For transport, a hand-turned M8 screw in the yoke runs into the side of a camera pod and stops it from tilting. This part receives the screw's tip. Datum: the pod's outer face.

- Pod: painted cast aluminium, 5 mm thick here, with a 12 mm hole right through; 14 mm of depth is free.
- The screw's tip goes in 8.8 mm, square to the face, 113 mm from the tilt axis.
- If someone drives the tilt motors while it is locked, 119 N m acts, which is 1.05 kN sideways on the tip.
- The pod must stay closed against rain.
- The screw goes in and out for years without galling or rust, and the locked pod should not rattle.
- 30 are needed each year.

Because the hole goes through the wall, a plain bush would let rain in. So this is a closed brass cup, 13 mm long, with a bore 8 mm deep and a 5 mm floor.

The bore is 8.2 mm. An M8 thread measures 7.76 to 7.97 mm over its crests, so the play is 0.23 to 0.44 mm; 113 mm from the axis, that lets the pod move by 0.1 to 0.2 degrees. It is metal on metal, so in a bore 10 mm deep, where the screw's tip would stop 1.2 mm before the floor, the locked pod would rattle. At 8 mm the tip meets the floor 0.8 mm before the end of its way, and on brass it does not gall. Tightened to 1 N m, the screw presses with about 1 / (0.2 x 0.008) = 625 N, and friction of 0.15 x 625 = 94 N, or 11 N m about the tilt axis, then steadies the pod; only a harder jolt still moves it through the play. The cup's bond in the wall takes 625 / (3.14 x 11.9 x 4.5) = 3.7 MPa, which epoxy bears; at 5 N m it would be 19 MPa, near the bond's strength, so the screw is tightened to 1 N m and no further. Outside, the cup measures 11.9 mm, for a thin bond line in the 12 mm hole.

The cup spreads the side load on the soft casting. Its 0.5 mm chamfer leaves 4.5 mm of the wall to bear: 1,050 / (11.9 x 4.5) = 20 MPa on average. The screw bends away from the load and so presses at the cup's mouth, 2.75 mm from the middle of that length, which raises the pressure at the outer edge to 20 x (1 + 6 x 2.75 / 4.5) = 93 MPa. Cast A356, heat-treated to T6, yields at about 165 MPa, so the wall holds. Inside the cup, the screw presses with 1,050 / (8 x 4.5) = 29 MPa on average and 29 x 4.67 = 135 MPa at the mouth. Half-hard brass C360 yields at about 300 MPa, so the cup holds too, though the thread's crests may dent its mouth. Brass does not rust and turns well from bar, in one chucking, and is then parted off. In the wet it would corrode bare aluminium that it touches, so the epoxy must reach all round it.

CAD program (build123d, mm):

```python
"""Lock socket, of brass."""

import math
from build123d import *

LOCK_BORE, LOCK_SOCKET_D, LOCK_SOCKET_LENGTH, LOCK_SOCKET_DEPTH = 8.2, 12, 13, 8  # the screw's tip presses on the floor, which steadies the pod


def corners(points):
    """The outline through points (r, z) or (r, z, chamfer)."""
    out = []
    for k, (r, z, *chamfer_size) in enumerate(points):
        for other in (points[k - 1], points[(k + 1) % len(points)]) if chamfer_size else ():
            part = chamfer_size[0] / math.dist((r, z), other[:2])
            out.append((r + (other[0] - r) * part, z + (other[1] - z) * part))
        out += [] if chamfer_size else [(r, z)]
    return out


def half_section(points):
    """The face that a turned piece is revolved from."""
    return Face(Wire.make_polygon([(r, 0, z) for r, z in corners(points)]))


def tube(inner, outer, bottom, top, edge=0):
    chamfered = (edge,) if edge else ()
    return [(inner, bottom, *(chamfered if inner else ())), (outer, bottom, *chamfered), (outer, top, *chamfered), (inner, top, *(chamfered if inner else ()))]


def lock_socket_profile():
    return tube(0, LOCK_SOCKET_D / 2 - 0.05, -LOCK_SOCKET_LENGTH, 0, 0.5)


with BuildPart() as socket:
    revolve(half_section(lock_socket_profile()), Axis.Z)
    revolve(half_section(tube(0, LOCK_BORE / 2, -LOCK_SOCKET_DEPTH, 0)), Axis.Z, mode=Mode.SUBTRACT)

result = socket.part
```
